Inside a toy snail's shell, this piece holds a solar panel and tilts it about a cross axis. Datum: that axis at the shell's mid-plane; X tailward, Y up from the axis toward the panel, Z left, in mm.

- Panel 28 × 18, stuck on with two tapes 22 × 7 × 1.
- Two 0.6 leads leave the panel at X −9 toward the right edge; a tug must not reach their solder.
- Turning post from Z 3 to −3: 4.8 across with flats 3.8 apart at Z 3, narrowing 1 degree a side. It enters from the left and has crush ribs.
- Shell: flat inner faces at Z ±10.8. At 22.9 from the axis the inside narrows to Z ±7.2.
- Two fixed posts, 6.5 across, stand 21.2 from the axis at 174° and −45°. They must end the tilt, after at least 45 degrees.
- A pull on the turning post must not shift the panel by more than 0.3.
- 100,000 yearly.

The two fixed posts settle the shape. Lying 5.8 mm above the axis, the plate's underside meets them after about 52 degrees of tilt; 2.5 mm lower, the travel would be only 39. The plate is 43.5 mm long so that its ends reach the posts. The ends are round, because a square corner 10.25 mm out would strike the narrowing shell.

It is an ABS moulding, 1.4 mm thick. A lug 7 mm wide hangs below and takes the post in a hole with matching flats and taper. One slide forms that hole and the window above it, which keeps the lug thin.

On the left edge a pad 4 mm long reaches Z 10.65. It bears on the shell after 0.15 mm, so a pull on the post goes there. A notch 0.5 mm wide in the right edge takes the two leads, and opens outward so that they can be pressed in. They sit one behind the other, and each is squeezed by 0.1 mm. A notch 1.1 mm wide, with the leads side by side, wouldn't hold them: there they measure 1.2 mm, but once one slips 0.33 mm behind the other they lie loose in the 1.1 mm, and a tug reaches their solder.

The model, in CadQuery:

```python
"""Carrier."""

import math
import cadquery as cq

WALL = 1.2
DRAFT = 1.0
SLOPE = math.tan(math.radians(DRAFT))
PLAY = 0.2
SIDE_PLAY = 0.15
LEAD_GRIP = 0.5
RECESS_Z = 12.0
CAP_POST_D = 4.9
LUG_FLATS = 3.9
THRUST_PAD_L = 4.0
CARRIER_L, CARRIER_W, CARRIER_T, CARRIER_Y, LUG_D, LUG_W = 43.5, 20.5, 1.4, 5.8, 7.0, 6.0
PAD_AT = -9.0
LEAD_NOTCH_L = 3.2


def lug_seat(plane, less):
    """The round post's section with the two flats that turn the carrier."""
    r = (CAP_POST_D - less) / 2
    y = (LUG_FLATS - less) / 2
    x = math.sqrt(r**2 - y**2)
    return (
        plane.moveTo(-x, -y)
        .lineTo(x, -y)
        .threePointArc((r, 0), (x, y))
        .lineTo(-x, y)
        .threePointArc((-r, 0), (-x, -y))
        .close()
    )


CARRIER_TOP = CARRIER_Y + CARRIER_T


def lug_holes(reach):
    """The seat for the round post and the window above it, drafted toward the left as far as reach."""
    start = LUG_W / 2 + PLAY
    depth = start + reach
    growth = 2 * depth * SLOPE
    less = 2 * (LUG_W + PLAY) * SLOPE
    seat = lug_seat(cq.Workplane("XY", origin=(0, 0, -start)), less)
    seat = lug_seat(seat.workplane(offset=depth), less - growth).loft(ruled=True)
    width, height = LUG_D - 2 * WALL - 0.2, 2
    window = (
        cq.Workplane("XY", origin=(0, CARRIER_Y - 0.6 - height / 2, -start))
        .rect(width, height)
        .workplane(offset=depth)
        .rect(width + growth, height + growth)
        .loft(ruled=True)
    )
    return seat, window


carrier = (
    cq.Workplane("XZ", origin=(0, CARRIER_TOP, 0))
    .slot2D(CARRIER_L, CARRIER_W)
    .extrude(CARRIER_T, taper=2)
)

# a pad bears on the shell's left inner face, which takes a pull on the turning post
pad = (
    cq.Workplane("XZ", origin=(0, CARRIER_TOP, RECESS_Z - WALL - SIDE_PLAY - WALL / 2))
    .rect(THRUST_PAD_L, WALL)
    .extrude(CARRIER_T, taper=2)
)
carrier = carrier.union(pad)

# a notch in the right edge, narrower than one lead, pinches both, one behind the other
notch = cq.Workplane("XZ", origin=(PAD_AT, CARRIER_TOP, -CARRIER_W / 2))
carrier = carrier.cut(notch.rect(LEAD_GRIP, 2 * LEAD_NOTCH_L).extrude(CARRIER_T))
carrier = carrier.cut(notch.polygon(4, (LEAD_GRIP + PLAY) * math.sqrt(2)).extrude(CARRIER_T))

lug = (
    cq.Workplane("XY")
    .moveTo(-LUG_D / 2, 0)
    .threePointArc((0, -LUG_D / 2), (LUG_D / 2, 0))
    .lineTo(LUG_D / 2 + 0.1, CARRIER_Y)
    .lineTo(-LUG_D / 2 - 0.1, CARRIER_Y)
    .close()
    .extrude(LUG_W, both=True)
)

# the lug's cheeks are drafted
low = LUG_W / 2 - SLOPE * (LUG_D + CARRIER_Y / 2)
high = LUG_W / 2 + SLOPE * CARRIER_Y / 2
cheeks = (
    cq.Workplane("YZ")
    .polyline([(-LUG_D, -low), (CARRIER_Y, -high), (CARRIER_Y, high), (-LUG_D, low)])
    .close()
    .extrude(LUG_D, both=True)
)
carrier = carrier.union(lug.intersect(cheeks))

for hole in lug_holes(LUG_W):
    carrier = carrier.cut(hole)

result = carrier
```
